- Holds sample tubes at one temperature in a bench heater.
- Outside: the standard heat block, 95 x 76 x 51 mm. It stands on a flat floor heated from below, by its own weight.
- To hold, with this one piece: at least 20 tubes of 1.5 or 2 ml together with 12 of 0.5 ml, or else 40 of 0.2 ml.
- 1.5 and 2 ml tubes: body 10.8 mm, 39 mm long; with hinge and tab a shut cap covers about 14 x 16 mm. The 2 ml tube has a round bottom.
- 0.5 ml tubes: body 7.9 mm, tapering to 3 mm over the lowest 12 mm.
- 0.2 ml tubes: 17 degree cone, 9 mm pitch.
- Lifted hot by an M4 rod with 7 mm of thread.
- Thermometers of 3 and 4 mm must reach its metal.
- Washed, wiped with ethanol, autoclaved.
- 3,000 a year.

The three tube sizes don't fit on one face of 95 × 76 mm, so I use both and let the user turn the block over. It is milled from 6061, which conducts well and machines cleanly.

One face has 24 wells of 11.2 mm at 16 × 19 mm pitch, straight and 27.5 mm deep so that round-bottomed tubes also fit. Between them are 14 wells of 8.1 mm, coned lower down so that the tube bears on its taper. Below their lead-ins, the web between the two is 2.8 mm.

The other face has 48 conical wells in a tray 5 mm deep. The rim round the tray stands on the heated floor. Opposite wells keep 2.3 mm of metal between their tips.

An M4 hole in the middle of each face lifts the block in balance. Each is drilled 20 mm deep, so it also takes a 3 mm probe. A 4.2 mm well in the rim takes the larger thermometer while the 0.2 ml wells face up.

The model, in build123d:

```python
"""Block."""

from math import radians, tan
from build123d import *

BLOCK_W, BLOCK_L, BLOCK_H, BLOCK_R = 95, 76, 51, 1
POINT = tan(radians(31))  # depth of a 118 degree drill point for each mm of radius
PITCH_X, PITCH_Y, LEAD_IN = 16, 19, 0.5
LARGE_D, LARGE_DEPTH = 11.2, 27.5  # straight to the bottom, as they also take round 2 ml tubes
SMALL_D, SMALL_STRAIGHT, SMALL_CONE, SMALL_FOOT, SMALL_DEPTH = 8.1, 11, 12, 3.3, 24.5  # the tube bears on its cone
LARGE_WELLS = [(PITCH_X * (i - 2.5), PITCH_Y * (j - 1.5)) for j in range(4) for i in range(6)]
SMALL_WELLS = [(PITCH_X * i, PITCH_Y * j) for j in (-1, 0, 1) for i in range(-2, 3) if i or j]
TRAY_W, TRAY_L, TRAY_DEPTH, TRAY_R = 74, 56, 5, 6.5
PCR_PITCH, PCR_COUNT, PCR_MOUTH, PCR_FOOT, PCR_DEPTH = 9, (8, 6), 6.2, 2.6, 12
LIFT_M, LIFT_DRILL, LIFT_THREAD, LIFT_DEPTH = 4, 3.3, 8, 20  # in the middle of each face, and deep enough to take a 3 mm probe
RIM_WELL_Y = -32.5  # a thermometer well in the rim
PROBE_D = 4.2
PROBE_DEPTH = 25


def drilled(d, depth, mouth=None, thread=0, lead=LEAD_IN):
    """A drilled hole down from z = 0, with its point and a lead-in; mouth and thread: a thread's diameter and length."""
    r, top = d / 2, (mouth or d) / 2
    with BuildPart() as hole:
        with BuildSketch(Plane.XZ):
            step = [(top, -thread), (r, -thread)] if thread else []
            Polygon((0, 0), (top + lead, 0), (top, -lead), *step, (r, -depth), (0, -depth - r * POINT), align=None)
        revolve(axis=Axis.Z)
    return hole.part


lift_hole = drilled(LIFT_DRILL, LIFT_DEPTH, LIFT_M, LIFT_THREAD, 0.2)
with BuildPart() as small_well:
    with BuildSketch(Plane.XZ):
        r, foot = SMALL_D / 2, SMALL_FOOT / 2
        Polygon((0, 0), (r + LEAD_IN, 0), (r, -LEAD_IN), (r, -SMALL_STRAIGHT), (foot, -SMALL_STRAIGHT - SMALL_CONE),
                (foot, -SMALL_DEPTH), (0, -SMALL_DEPTH - foot * POINT), align=None)
    revolve(axis=Axis.Z)
with BuildPart() as pcr_well:
    with BuildSketch(Plane.XZ):
        Polygon((0, 0), (PCR_MOUTH / 2, 0), (PCR_FOOT / 2, PCR_DEPTH), (0, PCR_DEPTH + PCR_FOOT / 2 * POINT), align=None)
    revolve(axis=Axis.Z)
with BuildPart() as block:
    with BuildSketch():
        RectangleRounded(BLOCK_W, BLOCK_L, BLOCK_R)
    extrude(amount=BLOCK_H)
    for wells, hole in ((LARGE_WELLS, drilled(LARGE_D, LARGE_DEPTH)), (SMALL_WELLS, small_well.part), ([(0, 0)], lift_hole)):
        with Locations(*[(x, y, BLOCK_H) for x, y in wells]):
            add(hole, mode=Mode.SUBTRACT)
    with BuildSketch():
        RectangleRounded(TRAY_W, TRAY_L, TRAY_R)
    extrude(amount=TRAY_DEPTH, mode=Mode.SUBTRACT)
    with Locations((0, 0, TRAY_DEPTH)), GridLocations(PCR_PITCH, PCR_PITCH, *PCR_COUNT):
        add(pcr_well.part, mode=Mode.SUBTRACT)
    for at, hole in (((0, 0, TRAY_DEPTH), lift_hole), ((0, RIM_WELL_Y, 0), drilled(PROBE_D, PROBE_DEPTH, lead=0.2))):
        with Locations(Location(at, (180, 0, 0))):
            add(hole, mode=Mode.SUBTRACT)

result = block.part
```
